A pair of thin-section bearings sits on each hollow shaft of a telescope's elevation axis. Something has to clamp their inner rings and hold the preload for years. Two a mount, 40 a year.

Distances count outward from the outer bearing's inner-ring face.

- Shaft thread: M165 x 1.5, usable from 2 to 7.5 mm.
- The inner ring's face runs from 165.1 to 175 mm diameter. The seal and outer ring beyond it must not be touched.
- A fixed clamp ring with a 181 mm bore surrounds this space.
- A hub that turns with the shaft closes it at 9 mm.
- Axial load: about 1 kN of preload.
- Tightened from the shaft's end before the hub goes on; must not work loose.
- Sheltered, -20 to +50 °C.

There are 9 mm of length and a 181 mm bore to live in, so the nut is a slim ring: 179 mm outside and 8 mm thick. That leaves 1 mm to the clamp ring all round and 1 mm to the hub.

Only the inner ring may be pressed. The nut therefore bears on a nose 174 mm across and 1 mm high, and the rest of its face stands back from seal and outer ring. About 5.5 mm of thread engages, nearly four turns, ample for 1 kN.

A hexagon or outside slots won't fit inside the clamp ring, so four 3 mm holes in the outer face, at 86 mm radius, take a pin spanner. They leave 2 mm of metal to the thread and to the rim. Thread lock secures the nut, as there is no room for a tab washer.

It is turned and threaded from C45 tube, parted off, faced and nickel plated against rust.

The model, in build123d:

```python
"""Ring nut. Clamps a pair's inner rings on their shaft; set with thread lock."""

from math import cos, dist, radians, sin
from typing import NamedTuple
from build123d import *

LEAD = 0.5  # lead-in chamfer
GLAND_D = 32
SPANNER_HOLE_D = 3
INNER_LAND_D = 174
TRUNNION_D = 179
NUT_THREAD = 165
NUT_T = 8
NUT_HOLE_R = 86
PITCH = {3: 0.5, 4: 0.7, 5: 0.8, 6: 1, 8: 1.25, 10: 1.5, 12: 1.75, GLAND_D: 1.5}  # thread pitches; M32 x 1.5 is a fine one
UP = (0, 0, 1)


class Holes(NamedTuple):
    """Like holes: their mouths, the way these face, and a counterbore (diameter, depth) if they have one."""
    name: str
    at: list
    d: float
    depth: float
    kind: str = "drilled"
    through: bool = False
    sink: tuple = (0, 0)
    up: tuple = UP

    @property
    def core(self):
        """Diameter and depth of the drilled hole under a thread or a reamed seat."""
        if self.kind == "tapped":
            return round(self.d - PITCH[self.d] + 0.01, 1), self.depth + 2.5 * PITCH[self.d]
        return self.d - 0.15, self.depth + 1.5

    def mouths(self, below=0):
        return [Plane(Vector(p) - Vector(self.up) * below, z_dir=self.up).location for p in self.at]

    def seats(self, frame=Location()):
        """Where the heads of its screws bear."""
        return [frame * place for place in self.mouths(self.sink[1])]


def drill(*patterns):
    """Cuts hole patterns into the part that is being built."""
    for holes in patterns:
        blind = {"tapped": [(holes.d, holes.depth), holes.core], "reamed": [(holes.d, holes.core[1])]}
        steps = [*([holes.sink] if holes.sink[0] else []), *(blind[holes.kind] if holes.kind in blind and not holes.through else [(holes.d, holes.depth)])]
        tops = [0, *(depth for _, depth in steps)]
        with BuildPart(mode=Mode.PRIVATE) as hole:
            revolve(section([(0, 0), *(p for (d, depth), top in zip(steps, tops) for p in ((d / 2, -top), (d / 2, -depth))), (0, -tops[-1])]), Axis.Z)
        with Locations(*holes.mouths()):
            add(hole.part, mode=Mode.SUBTRACT)


def polar(r, angle, z=0):
    return (r * cos(radians(angle)), r * sin(radians(angle)), z)


def circle_of(r, count, z=0, start=0, skip=()):
    return [polar(r, a, z) for k in range(count) if (a := start + 360 * k / count) not in skip]


def section(points, chamfers=(), size=LEAD):
    """Half section of a turned piece from (radius, height) points; the listed corners are chamfered."""
    with BuildSketch(Plane.XZ) as half:
        with BuildLine():
            Polyline(*points, close=True)
        make_face()
        if chamfers:
            chamfer([v for v in half.vertices() if any(dist((v.X, v.Y), points[k]) < 1e-6 for k in chamfers)], size)
    return half.sketch


NUT_HOLES = [Holes("pin spanner", circle_of(NUT_HOLE_R, 4, NUT_T), SPANNER_HOLE_D, 4)]


def ring_nut_section():
    bore, nose, out = NUT_THREAD / 2, INNER_LAND_D / 2, TRUNNION_D / 2
    return section([(bore, 0), (nose, 0), (nose, 1), (out, 1), (out, NUT_T), (bore, NUT_T)], (4,))


with BuildPart() as nut:
    revolve(ring_nut_section(), Axis.Z)
    drill(*NUT_HOLES)

result = nut.part
```
